We wind the low-voltage foil coil of a 1000 kVA transformer on this part, and it stays inside the coil. There is one per phase, 900 a year.

From the limb's axis, with the front at −y:
- The first foil turn has straight sides at x = ±113 and round ends of radius 113 about y = ±70.
- The foil is 850 mm high and the finished coil 910, with insulation filling both ends.
- In front, a copper bar 100 wide and 10 thick lies under the first turn, its outer face at y = −173.
- The earthed, taped limb reaches x = ±87 and y = ±157. Its section is stepped: under 2 mm of tape, its corners lie at (±85, ±108), (±80, ±122) and (±40, ±155).

Cooling air needs the space between. So do the supports, which we make to suit: strips 20 wide at y = ±23 and ±60 on both sides, one at the rear, and an 80 wide packer in front.

A short circuit presses inward with 0.73 MPa. A closed turn round the limb sees 15.4 V. Insulation is class F, 155 °C.

A metal former would be a shorted turn at 15.4 V, so this one is glass and epoxy. It is a closed ring of constant section, which is wound on a mandrel.

The sides and round ends follow the first turn, except beside the bar. In front the ring has a flat 100 mm wide with its outside at y = −163, so the 10 mm bar beds on its whole width and ends at −173. On a plain round end the bar would touch along one line and stand 20 mm further out. The flat's rounded corners leave a hollow under the foil from x = ±50 to ±78, up to 10 mm deep. The first five turns, bonded into a pack 6 mm thick, span these 35 mm and see about 0.73 × 35²/(2 × 6²) = 12 MPa in bending.

The 3 mm wall leaves 23 mm beside the limb for air and supports, and 3 mm in front for the packer. On the straight sides the widest free span between supports is 26 mm. There the wall alone would see 0.73 × 26²/(2 × 3²) = 27 MPa, and the bonded foil helps it.

At 910 mm high it stands 30 mm past the foil at each end. That carries the end insulation and lengthens the surface path to the earthed limb.

The model, in OpenSCAD:

```openscad
// LV former.

$fn = 360;

PITCH = 525;
COIL_H = 910;
COIL_ARC_Y = 70;
LV_R = 113;
LV_FLAT_Y = 173;
FORMER_T = 3;
BAR_W = 100;
BAR_T = 10;

module oblong(radius) {
    hull()
        for (y = [-COIL_ARC_Y, COIL_ARC_Y])
            translate([0, y]) circle(radius);
}

// The inside of the former: an oblong with a flat in front, as wide as the bar.
module lv_outline(radius, flat_y) {
    flat = flat_y - COIL_ARC_Y;
    blend_r = (pow(radius, 2) - pow(flat, 2) - pow(BAR_W / 2, 2)) / (2 * (radius - flat));
    offset(r = blend_r) offset(delta = -blend_r)
        difference() {
            oblong(radius);
            translate([-PITCH / 2, -flat_y - PITCH]) square(PITCH);
        }
}

// The former's wall, built outward from that outline.
module lv_ring(radius, flat_y, thickness) {
    difference() {
        offset(delta = thickness) lv_outline(radius, flat_y);
        lv_outline(radius, flat_y);
    }
}

linear_extrude(height = COIL_H, center = true)
    lv_ring(LV_R - FORMER_T, LV_FLAT_Y - BAR_T - FORMER_T, FORMER_T);
```
